Work fixtures are bolted to this part, which rides on a saddle under a robot screwdriver.

Datum: the saddle's middle; x across, y along the travel.

- Fixtures use M4 screws on a 40 mm grid: x 0, ±40, ±80 and y ±20, ±60. They need a flat face with nothing standing above it.
- The saddle supports it on two strips, x 59 to 72 on each side, y −50 to 50. They have M5 threads at x ±66, y ±22.5.
- Two 5 mm pins stand 4 mm out of the saddle at x ±66, y 0. After removal the part must return to the same place, although the pins' spacing varies slightly.
- Between the strips a fixed cover lies 3 mm below the part; nothing may hang down to it.
- Load: 5 kg of work and 70 N of screwdriver thrust, together 120 N.
- Needed: 200 a year.

A flat, threaded face that must come back to its place calls for a milled plate. I use 6061-T6, anodised, 185 × 135 × 8 mm, which leaves 12.5 and 7.5 mm outside the outer grid threads.

The 8 mm gives M4 threads two diameters of length. It is also stiff enough: with 120 N midway across the 118 mm gap, the plate sags 120 × 118³ / (48 × 69,000 × 5,760) = 0.01 mm.

Four M5 cap screws sit in counterbores 5.2 mm deep, so their 5 mm heads stay below the face. From underneath, one pin enters a 5.02 mm hole and the other a 7 × 5.05 mm slot that points at the first. The hole locates, the slot stops rotation, and the pins' spacing may vary. Both are 4.5 mm deep for 4 mm of pin and do not break the top face. The grid threads go right through, so fixture screws must end less than 3 mm below the plate.

The model, in FreeCAD:

```python
"""Table."""

import FreeCAD as App
import Part
from FreeCAD import Vector

UP = Vector(0, 0, 1)
DOWN = Vector(0, 0, -1)


def pm(half, middle=0):
    return (middle - half, middle + half)


def row(count, pitch, middle=0):
    return tuple(middle + (k - (count - 1) / 2) * pitch for k in range(count))


def grid(x, y, z):
    """Every point of the given coordinates; each is a number or a tuple of numbers."""
    xs, ys, zs = (v if isinstance(v, tuple) else (v,) for v in (x, y, z))
    return [Vector(a, b, c) for a in xs for b in ys for c in zs]


CLEARANCE = {3: 3.4, 4: 4.5, 5: 5.5, 6: 6.6}
COUNTERBORE = {3: 6, 4: 7.5, 5: 9, 6: 11}
DOWEL_SLIP = 5.02
DOWEL_ROOM = 4.5
DOWEL_SLOT = (7, 5.05)  # one dowel locates in a hole, the other clocks in a slot
LEAD_IN = 0.5  # chamfer at the mouth of a seat
TABLE = (185, 135, 8)
TABLE_SCREWS = grid(pm(66), pm(22.5), 0)
TABLE_DOWELS = grid(pm(66), 0, 0)
TABLE_GRID = grid(row(5, 40), row(4, 40), 0)


def moved(points, by):
    return [p + by for p in points]


def drill(shape, way, points, d, depth):
    """Holes into the face that looks along way."""
    return shape.cut([Part.makeCylinder(d / 2, depth, p, way * -1) for p in points])


def counterbore(shape, way, points, size, depth, sunk):
    shape = drill(shape, way, points, CLEARANCE[size], depth)
    return drill(shape, way, points, COUNTERBORE[size], sunk)


def seat(shape, way, points, d, depth):
    """A bore that takes a bearing, a pin or a spigot, with its lead-in."""
    shape = drill(shape, way, points, d, depth)
    return shape.cut([
        Part.makeCone(d / 2 + LEAD_IN, d / 2 - LEAD_IN, 2 * LEAD_IN, p, way * -1)
        for p in points
    ])


def slot(way, spot, along, length, width):
    x = Vector(along).normalize()
    y = way.cross(x)
    a = x * ((length - width) / 2)
    b = y * (width / 2)
    end = x * (length / 2)
    outline = [
        Part.LineSegment(spot - a - b, spot + a - b),
        Part.Arc(spot + a - b, spot + end, spot + a + b),
        Part.LineSegment(spot + a + b, spot - a + b),
        Part.Arc(spot - a + b, spot - end, spot - a - b),
    ]
    return Part.Face(Part.Wire([curve.toShape() for curve in outline]))


def dowel_seats(shape, way, points, depth=DOWEL_ROOM):
    """A reamed hole, and a slot that points at it."""
    shape = seat(shape, way, points[:1], DOWEL_SLIP, depth)
    face = slot(way, points[1], points[0] - points[1], *DOWEL_SLOT)
    return shape.cut(face.extrude(way * -depth))


def rounded(size, radius):
    block = Part.makeBox(*size, Vector(-size[0] / 2, -size[1] / 2, 0))
    corners = [e for e in block.Edges if e.BoundBox.ZLength > size[2] / 2]
    return block.makeFillet(radius, corners)


table = rounded(TABLE, 1.5)
table = counterbore(table, UP, moved(TABLE_SCREWS, Vector(0, 0, TABLE[2])), 5, TABLE[2], 5.2)
table = drill(table, DOWN, TABLE_GRID, 4, TABLE[2])
table = dowel_seats(table, DOWN, TABLE_DOWELS)

result = table
Part.show(result)
```
